At the door end of a loading dock, short chains take each pallet from the stacker. This part carries one such chain between its driven shaft and its tail idler, whose axes are 825 mm apart. Keep 130 mm clear of the shaft's axis and 90 of the idler's.

Heights are from the idler's axis. Cross members, 50 wide, have their tops at -63.9, centred 250 and 575 mm from the shaft. The upper run's rollers pass at +41.1 on a wear strip 15 thick. The return run, 36 wide and 21 high, is centred at -48.1 and should be shielded. It passes under the shaft's sprocket at -89.2; a shoe welded under this part's end there lifts it to that height. The idler's cheeks stand 70 mm apart; their M12 bolts cross at axis height, 112 and 150 from the idler, in sleeves 19.8 in diameter.

A runner may set down 5 kN anywhere. We need 36 a year.

The return run wants shielding and the wear strip wants a flat seat, so I let the chain return inside a hollow section. Between cross members and wear strip there are 63.9 + 41.1 - 15 = 90 mm, and the idler's cheeks ask for 70. That is hollow section, 70 x 90 x 4 mm in S355. Few stockists keep that size; failing it, two channels folded from 4 mm sheet, welded together along mid-height and dressed flush outside, serve as well. Taut, the chain passes 1.3 mm above the lower wall. At 2.7 kg/m it sags that far over the 695 mm from idler to shoe when the pull is 1.2 kN; with less it slides on the wall, under its own weight of 2 kg.

The length is 825 - 130 - 90 = 605 mm. The idler's end overhangs its cross member by 135 mm, and the idler hangs on it 90 farther out, so 5 kN on the idler gives 5,000 x 225 / 30,000 = 38 MPa. Strength is no issue.

Two 20 mm holes go through both sides, 22 and 60 mm from that end and 18.9 above mid-height. They take the sleeves, without which the bolts would squeeze the thin walls together. The piece is sawn and drilled, and painted only after the sleeves, the wear strip, the shoe and the cross members have been welded to it.

CAD program (build123d, mm):

```python
"""Short beam. It runs along z from the idler's end toward the shaft, y up; the origin is the section's middle, 90 from the idler's axis and 18.9 below it."""

import math
from collections import namedtuple
from build123d import *

Bar = namedtuple("Bar", "kind w h length wall r", defaults=(0, 0))  # a sawn length of stock section
MID_Y = 7303
HEAD_Y = 14875
NOSE_IDLER_Y = 15700
CROSS_TOP = 140
Chain = namedtuple("Chain", "pitch roller inner outer height")
LANE_CHAIN = Chain(25.4, 15.88, 17.02, 36.1, 21.08)
CHAIN_Z = 253
IDLER_TEETH = 12
IDLER_R = LANE_CHAIN.pitch / 2 / math.sin(math.pi / IDLER_TEETH)
IDLER_Z = CHAIN_Z - IDLER_R
SPROCKET_ROOM, IDLER_ROOM = 130, 90  # from an axis to the wear rail's end
SNUB_AT, SNUB_ROOM = 160, 50  # for the dock's long beams; this beam's length doesn't use them
STRAND = Bar("box", 70, 90, (HEAD_Y - MID_Y) / 2 - SNUB_AT - SNUB_ROOM, 4, 6)  # the chain returns inside it
SHORT_STRAND = STRAND._replace(length=NOSE_IDLER_Y - IDLER_ROOM - HEAD_Y - SPROCKET_ROOM)
STRAND_Z = CROSS_TOP + STRAND.h / 2
TAIL_BOLTS = (112, 150)
SLEEVE_HOLE = 20


def section(bar):
    """The cross-section of a stock bar; an angle's corner and a channel's back lie on the axis."""
    w, h, t = bar.w, bar.h, bar.wall
    with BuildSketch() as sketch:
        if bar.kind == "box":
            RectangleRounded(w, h, bar.r)
            RectangleRounded(w - 2 * t, h - 2 * t, bar.r - t, mode=Mode.SUBTRACT)
        elif bar.kind == "angle":
            Rectangle(w, t, align=Align.MIN)
            Rectangle(t, h, align=Align.MIN)
        elif bar.kind == "channel":
            Rectangle(w, h, align=(Align.CENTER, Align.MIN))
            with Locations((0, t)):
                Rectangle(w - 2 * t, h, align=(Align.CENTER, Align.MIN), mode=Mode.SUBTRACT)
        elif bar.kind == "round":
            Circle(w / 2)
        else:
            Rectangle(w, h)
    return sketch.sketch


TAIL_BEAM_HOLES = [((-STRAND.w / 2, IDLER_Z - STRAND_Z, u - IDLER_ROOM), (1, 0, 0), SLEEVE_HOLE, STRAND.w) for u in TAIL_BOLTS]
bar = SHORT_STRAND
holes = TAIL_BEAM_HOLES

profile = section(bar)
with BuildPart() as part:
    extrude(profile, amount=bar.length)
    for mouth, way, d, depth in holes:
        with BuildSketch(Plane(mouth, z_dir=way)):
            Circle(d / 2)
        extrude(amount=depth, mode=Mode.SUBTRACT)

result = part.part
```
